A hollow shaft in a robot's forearm carries drive from a gear to a reducer, with a second shaft running inside it. Take the rear face of its ball bearing as zero, forward positive. The gear, bore 55 mm, ends at 0; the bearing (55 x 90 x 18 mm) runs from 0 to 18, and a lip seal for 55 mm from 20 to 28. The reducer's socket, 55.04 mm, runs from 696 to 729. Gear and socket each have a keyway 8 mm wide and 3.3 mm deep. At the rear, a thrust bearing of the inner shaft stands at -22.5. The inner shaft is 36 mm thick and has a 35 mm journal at its rear, which needs a needle bearing (35 x 42 x 20) and a seal (42 mm outside, 4 wide) in this part. Torque is 22 N m, 50 at peak, at 1,620 rpm. 1,500 a year.

The inner shaft sets the size here, not the torque. A bore of 39 mm clears its 36 mm by 1.5 mm all round, and an outside of 56 mm leaves enough to turn the ends to 55. In that tube 50 N m gives only 50,000 x 28 / 738,000 = 2 MPa.

Drawn 42CrMo4 tube needs machining at its ends alone. The rear 56 mm is ground to 55.01, so one seat serves the gear, the bearing's press fit and the seal's lip. But the lip rubs at 4.7 m/s, which calls for a track of 55 HRC, and tempered 42CrMo4 has only about 30. So the shaft is induction-hardened to 55 HRC from 19 to 29, ahead of the grinding, which also trues what the heat has moved. The wall there is 8 mm thick, and the thin wall round the needle bearing ends 15 mm short of it. The front 35 mm is 55 for the reducer's socket. The shaft is 750 mm long, which leaves 0.5 mm to the thrust bearing and 1 mm to the socket's floor.

The rear bore opens to 41.97 mm over 26 mm for the needle bearing and its seal. Each end has a seat for an 8 x 7 x 20 key, cut only 4 mm deep, since the rear one has just 2.5 mm of wall beneath it. At peak the keys bear 50,000 / 27.5 / 36 = 51 MPa.

CAD program (build123d, mm):

```python
"""J4 shaft, along z, with forward up. The brief's zero, the rear face of the ball bearing, lies at z = 232.

The seal's track, from z = 251 to 261, is induction-hardened to 55 HRC before it is ground.
"""

import math
from typing import NamedTuple
from build123d import *

class Turned(NamedTuple):
    """A stepped round piece along z: where it starts, then (diameter, z where that step ends) outside and inside."""
    start: float
    outside: tuple
    inside: tuple = ()
    crown: float = 0  # radius on the top outer edge


class Seat(NamedTuple):
    """A machined round face or bore, depth below its plane. keep: a spigot left standing; lead: the lead-in chamfer of a fit."""
    name: str
    plane: Plane
    d: float
    depth: float = 0
    lead: float = 0
    keep: float = 0
    rise: float = 5  # metal is cleared this far above the plane
    bored: str = ""  # "through" or "blind": finished to H7 with a boring head


class Pad(NamedTuple):
    """A machined oblong face."""
    name: str
    plane: Plane
    w: float
    h: float
    rise: float = 5


class Rim(NamedTuple):
    """The edge round an oblong face, broken with a chamfer mill. r: the face's corners."""
    name: str
    plane: Plane
    w: float
    h: float
    r: float = 0


class Holes(NamedTuple):
    """A pattern of holes. kind: clear, ream (both through), blind, dowel, tap (all blind) or tap through; sink: a counterbore's diameter and depth."""
    name: str
    plane: Plane
    spots: list
    d: float
    depth: float
    kind: str = "clear"
    sink: tuple = (0, 0)
    fine: float = 0  # the pitch, where it isn't the coarse one
    tip: float = 140  # the drill's point


class Keyseat(NamedTuple):
    """A key's seat on the +x side of a shaft. A key of form A has round ends; one of form B bears over its whole length."""
    shaft: float
    middle: float
    length: float
    form: str = "A"
    run_out: float = 0  # the seat goes on so far, through the shaft's end


class Gear(NamedTuple):
    module: float
    teeth: int
    z0: float
    z1: float
    backlash: float = 0.04  # of each tooth


class Mitre(NamedTuple):
    """A bevel gear of a 1 to 1 pair; front and back are measured from the cone's apex."""
    module: float
    teeth: int
    face: float
    bore: float
    hub: float
    front: float
    back: float


class Bolts(NamedTuple):
    circle: float
    count: int
    thread: int


class Reducer(NamedTuple):
    """Two-stage cycloidal reducer. The carrier's face is z = 0, and the unit lies below it."""
    flange_d: float
    case_d: float
    carrier_d: float
    length: float
    flange_at: float
    flange: float
    case: Bolts
    hub: Bolts
    bore: float
    case_sink: float = 0
    hub_sink: float = 0  # the hub screws pass through the carrier
    dowel: float = 180  # its angle on the hub's bolt circle, seen on the link
    way: tuple = ()  # radius and angle at which grease that has passed the cranks and pins leaves the carrier's face


FOREARM = 1280
EDGE = 0.5
GRIP = 0.03
CUTTER_R = 10
PITCH = {4: 0.7, 6: 1, 8: 1.25, 10: 1.5, 12: 1.75, 16: 2, 20: 2.5, 24: 2}
KEY = {17: (5, 5, 3), 19: (6, 6, 3.5), 32: (10, 8, 5), 35: (6, 4, 2.5), 55: (8, 7, 4)}  # DIN 6885: width, height, depth; lighter on tubes
CIRCLIP = {17: (16.2, 1, 2.3, 3.8), 35: (33, 1.5, 3.9, 5.6)}  # DIN 471: groove, thickness, width, lug
BACKLASH = 0.1  # of each tooth of the racks and the mitre gears
TIGHT = 0.01
J4_UNIT = Reducer(222, 186, 170, 80, 35, 30, Bolts(204, 16, 8), Bolts(150, 18, 10), 50, 9, way=(33, 90))
BEARINGS = {"6824": (120, 150, 16), "6011": (55, 90, 18), "6307": (35, 80, 21), "6812": (60, 78, 10), "6203": (17, 40, 12), "6903": (17, 30, 7), "6202": (15, 35, 11), "2206": (30, 62, 25)}
SMALL_MITRE, LARGE_MITRE = Mitre(2.5, 20, 10, 17, 32, 20, 38), Mitre(3, 24, 12, 35, 54, 37, 66)
SMALL_SHIM = 1
LARGE_SHIM = 1.5
END_GAP = 0.5
TRAINS = {"J4": (90, 190, 55, 72, 232), "J5": (210, 176, 35, 50, 204), "J6": (330, 162, 17, 34, 182)}  # motor's angle, x of the teeth, shaft, hub, x of its end
FOREARM_NOSE = 985
J4_FACE = FOREARM_NOSE + J4_UNIT.flange + J4_UNIT.flange_at
J6_SHOULDER, THRUST, END_FLOAT, J6_SHIM = FOREARM - SMALL_MITRE.back - SMALL_SHIM, 4, 0.5, 1
NECK_SHOULDER = -LARGE_MITRE.back - LARGE_SHIM - CIRCLIP[35][1]
NECK_STEP = (FOREARM + NECK_SHOULDER - J4_FACE) / 2  # a spacer and a bearing, twice; they take the mitre gears' thrust to the J4 carrier
SPACER_LENGTH = NECK_STEP - BEARINGS["6307"][2]
BELL_MOUTH, BELL_FLOOR, SPLINE_END, SPLINE_ROOM, HOB_ROOM = 1058, 1104, 1084, 4, 11
SPLINES = {"J5": Gear(1, 33, BELL_MOUTH, SPLINE_END, 0.03), "J6 wrist": Gear(0.8, 18, BELL_MOUTH + SPLINE_ROOM, SPLINE_END, 0.03)}
SPLINE_NECKS = {"J5": [(30, BELL_MOUTH - HOB_ROOM, BELL_MOUTH)], "J6 wrist": [(12, SPLINE_END, SPLINE_END + HOB_ROOM)]}
SPLINE_SOCKETS = {"J5 wrist": SPLINES["J5"]._replace(z1=SPLINE_END + SPLINE_ROOM), "J6": SPLINES["J6 wrist"]._replace(z0=BELL_MOUTH, z1=SPLINE_END - SPLINE_ROOM)}
SHAFT_END = {"J4": 960, "J5": SPLINE_END, "J6": SPLINE_SOCKETS["J6"].z1, "J5 wrist": J6_SHOULDER - THRUST, "J6 wrist": FOREARM - SMALL_MITRE.front - END_GAP}
SHAFTS = {"J4": Turned(TRAINS["J5"][4] + CIRCLIP[35][1] + THRUST + END_FLOAT, ((55 + TIGHT, 266), (56, 925), (55, SHAFT_END["J4"])), ((42 - GRIP, 236), (39, SHAFT_END["J4"]))),
          "J5": Turned(TRAINS["J6"][4] + THRUST, ((35 + TIGHT, 242), (36, 1040), (35, SHAFT_END["J5"])), ((26 - GRIP, 208), (25, SHAFT_END["J5"]))),
          "J6": Turned(153, ((17 + TIGHT, TRAINS["J6"][4]), (20, 212), (23, SHAFT_END["J6"])), ((0, BELL_MOUTH - 6), (13, SHAFT_END["J6"]))),  # it would whirl at 3400 rpm, and turns at 2530 at most
          "J5 wrist": Turned(BELL_MOUTH, ((44, J4_FACE + SPACER_LENGTH), (35 + TIGHT, SHAFT_END["J5 wrist"])), ((31.2, BELL_FLOOR), (26 - GRIP, 1124), (25, 1219), (26 - GRIP, SHAFT_END["J5 wrist"]))),
          "J6 wrist": Turned(SPLINES["J6 wrist"].z0, ((16, SPLINE_END + HOB_ROOM), (17 + TIGHT, BELL_FLOOR + 1), (20, 1126), (21, 1217), (20, J6_SHOULDER), (17 + TIGHT, SHAFT_END["J6 wrist"])))}
SHAFT_KEYS = {"J4": (Keyseat(55, 222, 20), Keyseat(55, 945, 20)), "J5": (Keyseat(35, 193.5, 14, "B", -2),), "J6": (Keyseat(17, 173.5, 16, "B"),),
              "J5 wrist": (Keyseat(35, 1225, 14, "B"),), "J6 wrist": (Keyseat(17, 1251, 16, "B", 2),)}
SHAFT_CLIPS = {"J5": TRAINS["J5"][4], "J6": TRAINS["J6"][1] - CIRCLIP[17][1], "J5 wrist": FOREARM + NECK_SHOULDER, "J6 wrist": BELL_FLOOR - THRUST - J6_SHIM - CIRCLIP[17][1]}
IDLER_PIN = Turned(-16, ((12 + GRIP, 0), (20, 4), (15 - TIGHT, 15 - END_GAP)))


def polar(r, degrees):
    return r * math.cos(math.radians(degrees)), r * math.sin(math.radians(degrees))


def facing(way, x=0, y=0, z=0):
    """The plane through a point that looks along +X, -Y and so on."""
    normal = [(1 if way[0] == "+" else -1) * (axis == way[1]) for axis in "XYZ"]
    return Plane((x, y, z), (0, 1, 0) if way[1] == "X" else (1, 0, 0), tuple(normal))


def outline(plane, corners, radius=0):
    """A sketch through corners (u, v), or (u, v, fillet)."""
    with BuildSketch(plane) as sketch:
        Polygon(*[c[:2] for c in corners], align=None)
        for c in corners:
            if r := c[2] if len(c) > 2 else radius:
                fillet(sketch.vertices().sort_by_distance((*c[:2], 0))[0], r)
    return sketch.sketch


def slab(plane, corners, thick, radius=0, edge=0, draft=0, mode=Mode.ADD):
    """Extrudes an outline along its plane's normal, with drafted sides and rounded rims if asked."""
    with BuildPart(mode=Mode.PRIVATE) as piece:
        extrude(outline(Plane.XY, corners, radius), thick, dir=(0, 0, 1), taper=draft)
        if edge:
            rims = piece.edges().group_by(Axis.Z)
            fillet(rims[-1] if draft else rims[0] + rims[-1], edge)
    add(plane.location * piece.part, mode=mode)


def oblong(u0, u1, v0, v1):
    return [(u0, v0), (u1, v0), (u1, v1), (u0, v1)]


def block(x, y, z, radius=0, edge=0, mode=Mode.ADD):
    slab(Plane.XY.offset(z[0]), oblong(*x, *y), z[1] - z[0], radius, edge, mode=mode)


def lathe(corners, plane=Plane.XY, mode=Mode.ADD):
    """Revolves a half section (radius, height, fillet) about the plane's normal."""
    revolve(outline(Plane(plane.origin, plane.x_dir, -plane.y_dir), corners), Axis(plane.origin, plane.z_dir), mode=mode)


def rod(d, z0, z1, plane=Plane.XY, spots=((0, 0),), mode=Mode.ADD):
    with Locations(*[plane.location * Pos(u, v, (z0 + z1) / 2) for u, v in spots]):
        Cylinder(d / 2, abs(z1 - z0), mode=mode)


def pitch(holes):
    return holes.fine or PITCH[holes.d]


def drilled(holes):
    """Diameter and full depth of the drill that goes first."""
    if "tap" in holes.kind:
        return holes.d - pitch(holes), holes.depth + 3 * pitch(holes) * (holes.kind == "tap")
    return (holes.d, holes.depth) if holes.kind in ("clear", "blind") else (holes.d - 0.3, holes.depth + (holes.kind == "dowel"))


def point(d, tip=140):
    """Length of a drill's point."""
    return d / 2 / math.tan(math.radians(tip / 2))


def cutter(cut):
    """The room that one machined feature takes."""
    with BuildPart(mode=Mode.PRIVATE) as tool:
        if isinstance(cut, Pad):
            block((-cut.w / 2, cut.w / 2), (-cut.h / 2, cut.h / 2), (0, cut.rise), CUTTER_R)
        elif isinstance(cut, Rim):
            a, b = cut.w / 2 + EDGE, cut.h / 2 + EDGE
            block((-a - 1, a + 1), (-b - 1, b + 1), (-2 * EDGE, 0))
            slab(Plane.XY.offset(-2 * EDGE), oblong(-a, a, -b, b), 2 * EDGE, cut.r + EDGE if cut.r else 0, draft=45, mode=Mode.SUBTRACT)
        elif isinstance(cut, Seat) and cut.keep:
            r, k = cut.d / 2, cut.keep / 2
            lathe([(k, -cut.depth), (r, -cut.depth), (r, cut.rise), (k - cut.lead, cut.rise)] + [(k - cut.lead, 0), (k, -cut.lead)] * bool(cut.lead))
        elif isinstance(cut, Seat):
            r = cut.d / 2
            mouth = [(r, -cut.lead), (r + cut.lead, 0), (r, 0)] if cut.lead else []
            lathe([(0, -cut.depth), (r, -cut.depth), *mouth, (r, cut.rise), (0, cut.rise)])
        else:
            d, deep = drilled(cut)
            if cut.kind in ("tap", "dowel", "blind"):
                lathe([(0, -deep - point(d, cut.tip)), (d / 2, -deep), (d / 2, 0), (0, 0)])
            rod(cut.d, -deep if cut.kind == "dowel" else -cut.depth, 1)
            if cut.sink[0]:
                rod(cut.sink[0], -cut.sink[1], 1)
    return [cut.plane.location * Pos(u, v) * tool.part for u, v in getattr(cut, "spots", [(0, 0)])]


def machine(cuts):
    """Takes seats, pads and holes out of the piece."""
    if cuts:
        add([tool for cut in cuts for tool in cutter(cut)], mode=Mode.SUBTRACT)


def end_screw(plane):
    return Holes("end screw", plane, [(0, 0)], 6, 12, "tap")


def contour(start, steps, inside=False):
    """(radius, z) along the steps of a turned piece, with its outer corners broken, save at steps too low for it."""
    air, points, z = -1 if inside else 1, [], start
    radii = [d / 2 for d, _ in steps]
    for k, (r, (_, end)) in enumerate(zip(radii, steps)):
        first = r and (k == 0 or air * (r - radii[k - 1]) > EDGE + TIGHT)
        last = r and (k == len(steps) - 1 or air * (r - radii[k + 1]) > EDGE + TIGHT)
        points += [(r - air * EDGE, z), (r, z + EDGE)] if first else [(r, z)]
        points += [(r, end - EDGE), (r - air * EDGE, end)] if last else [(r, end)]
        z = end
    return points


def turn(shape):
    outside, (d, top) = contour(shape.start, shape.outside), shape.outside[-1]
    if shape.crown:
        outside[-2:] = [(d / 2, top, shape.crown)]
    inside = contour(shape.start, shape.inside or ((0, top),), True)
    lathe(outside + inside[::-1])


def key_plane(seat):
    return Plane((seat.shaft / 2 - KEY[seat.shaft][2], 0, seat.middle), (0, 0, 1), (1, 0, 0))


def slot_ends(seat):
    """The centres of a keyseat's round ends, from the key's middle."""
    half = (seat.length - KEY[seat.shaft][0] * (seat.form == "A")) / 2
    return min(seat.run_out, 0) - half, max(seat.run_out, 0) + half


def keyseat(seat):
    a, b = slot_ends(seat)
    with BuildSketch(key_plane(seat)) as slot:
        with Locations(((a + b) / 2, 0)):
            SlotCenterToCenter(b - a, KEY[seat.shaft][0])
    extrude(slot.sketch, KEY[seat.shaft][1], mode=Mode.SUBTRACT)


def half_tooth(module, teeth, r, backlash=BACKLASH):
    """Half the angle of a 20 degree involute tooth at radius r."""
    pitch_r, involute = module * teeth / 2, lambda a: math.tan(a) - a
    base = pitch_r * math.cos(math.radians(20))
    return math.degrees((math.pi * module / 2 - backlash) / (2 * pitch_r) + involute(math.radians(20)) - involute(math.acos(min(base / r, 1))))


def hob(gear):
    """Cuts the tooth gaps; a tooth stands on +x."""
    m, n = gear.module, gear.teeth
    root, tip = m * (n / 2 - 1.25), m * (n / 2 + 1.25)
    foot = max(root, m * n / 2 * math.cos(math.radians(20)))
    flank = lambda r, side: polar(r, 180 / n + side * (180 / n - half_tooth(m, n, r, gear.backlash)))
    with BuildSketch() as gap:
        with BuildLine():
            for side in (-1, 1):
                ThreePointArc(flank(foot, side), flank((foot + tip) / 2, side), flank(tip, side))
                if foot > root:
                    Line(flank(root, side), flank(foot, side))
            for r in (root, tip):
                Line(flank(r, -1), flank(r, 1))
        make_face()
    one = extrude(gap.sketch, gear.z1 - gear.z0, dir=(0, 0, 1), mode=Mode.PRIVATE)
    add([Pos(0, 0, gear.z0) * Rot(0, 0, 360 * k / n) * one for k in range(n)], mode=Mode.SUBTRACT)


def socket_outline(spline):
    """The broach of the socket that a hobbed spline slides in."""
    m, n = spline.module, spline.teeth
    flank = [(r, half_tooth(m, n, r, -spline.backlash)) for r in (m * (n / 2 + h) for h in (-1, -0.5, 0, 0.55, 1.15))]
    return [polar(r, 360 * k / n + side * half) for k in range(n) for side in (-1, 1) for r, half in flank[::-side]]


def make_turned(shape, cuts=(), keys=(), grooves=()):
    """Pins, bushes, sleeves, plates and covers that come off the lathe. grooves: (diameter, from, to)."""
    with BuildPart() as piece:
        turn(shape)
        for d, z0, z1 in grooves:
            lathe(oblong(d / 2, d, z0, z1), mode=Mode.SUBTRACT)
        machine(cuts)
        for seat in keys:
            keyseat(seat)
    return piece.part


J6_SHAFT_CUTS, IDLER_PIN_CUTS = ([end_screw(facing("+Z", z=shape.outside[-1][1]))] for shape in (SHAFTS["J6 wrist"], IDLER_PIN))


def shaft_grooves(which):
    """Diameter, start and end of the circlip's groove, and of the neck that the spline's hob runs out in."""
    if which not in SHAFT_CLIPS:
        return []
    x, (d, thick, *_) = SHAFT_CLIPS[which], CIRCLIP[TRAINS[which[:2]][2]]
    return [(d, x - 0.05, x + thick + 0.05), *SPLINE_NECKS.get(which, ())]


which = "J4"

with BuildPart() as shaft:
    add(make_turned(SHAFTS[which], J6_SHAFT_CUTS * (which == "J6 wrist"), SHAFT_KEYS[which], shaft_grooves(which)))
    if which in SPLINES:
        hob(SPLINES[which])
    if socket := SPLINE_SOCKETS.get(which):
        slab(Plane.XY.offset(socket.z0), socket_outline(socket), socket.z1 - socket.z0, mode=Mode.SUBTRACT)

result = shaft.part
```
